A drive wheel sits between two ball bearings on a 25.01 mm axle. We need a spacer on each side of it, the same part for both: 600 a year.

From the wheel's mid-plane, the hub's faces are at 25 mm and the bearings' inner rings at 35 mm, either way. The inner rings are 32 mm across.

On the gearbox side, a 30 x 47 x 7 mm lip seal runs on the spacer, with its lip 32.5 mm from the mid-plane. Grease must not creep underneath, so here the axle has a land of 25.08 mm, with a 1 mm ramp at each end. This spacer stays put when the wheel is changed. The other one has to slide off by hand.

Both are slid on from the wheel's free end.

One bore has to be tight on the land and free on the plain axle, so I place it between the two: 25.05 mm. On the 25.08 land it is pressed 0.03 tight, which seals the joint and makes the sleeve turn with the axle. On the 25.01 axle it has 0.04 of clearance and slides off with the wheel.

The press fit stretches a thin ring by at most 0.03 / 25, or about 250 MPa in steel. C45 bears that. The outside is 30 mm, as the lip seal requires, and stays below the inner ring's 32. The length is 10 mm, from hub to bearing.

The sleeve is turned, bored and parted off, then faced to length, as its ends set the wheel's place. Small 0.3 mm chamfers in the bore lead it onto the axle. It is blackened against rust.

For the lip seal, turning alone is not enough. It leaves a fine thread on the outside, which pumps grease out under the lip in one direction of travel, and soft C45 wears into a groove there. So I have the sleeve hardened to at least 45 HRC, its bore and ends finished after that, and its outside plunge-ground to Ra 0.2 to 0.8.

On the outside, a 0.3 mm chamfer leaves a corner at 29.4 mm, while the relaxed lip is only about 29 mm wide, so the corner can nick it on the way in. Both outer edges therefore have a polished rounding of 0.6 mm, which starts at 28.8 mm.

The model, in OpenSCAD, shows the finished sleeve:

```openscad
// Axle sleeve. It lies along z, and z = 0 is one of its ends, not the wheel's mid-plane.

$fn = 96;

WHEEL_W = 50;
AXLE_D = 25;
AXLE_BEARING = 35;
SLEEVE_BORE = AXLE_D + 0.05;

// Hardened to at least 45 HRC; bore and ends are finished after that
bore = SLEEVE_BORE;
d = 30;  // the seal's lip runs here: plunge-ground to Ra 0.2 to 0.8
length = AXLE_BEARING - WHEEL_W / 2;
lead = 0.3;  // chamfers in the bore
rounding = 0.6;  // outer edges, polished to slide under the seal's lip

// The turned half section (radius, z)
module half() {
    hull() {
        polygon([
            [bore / 2 + lead, 0],
            [bore / 2 + lead, length],
            [bore / 2, length - lead],
            [bore / 2, lead]
        ]);
        for (z = [rounding, length - rounding])
            translate([d / 2 - rounding, z])
                circle(r = rounding);
    }
}

module ring() {
    rotate_extrude()
        half();
}

ring();
```
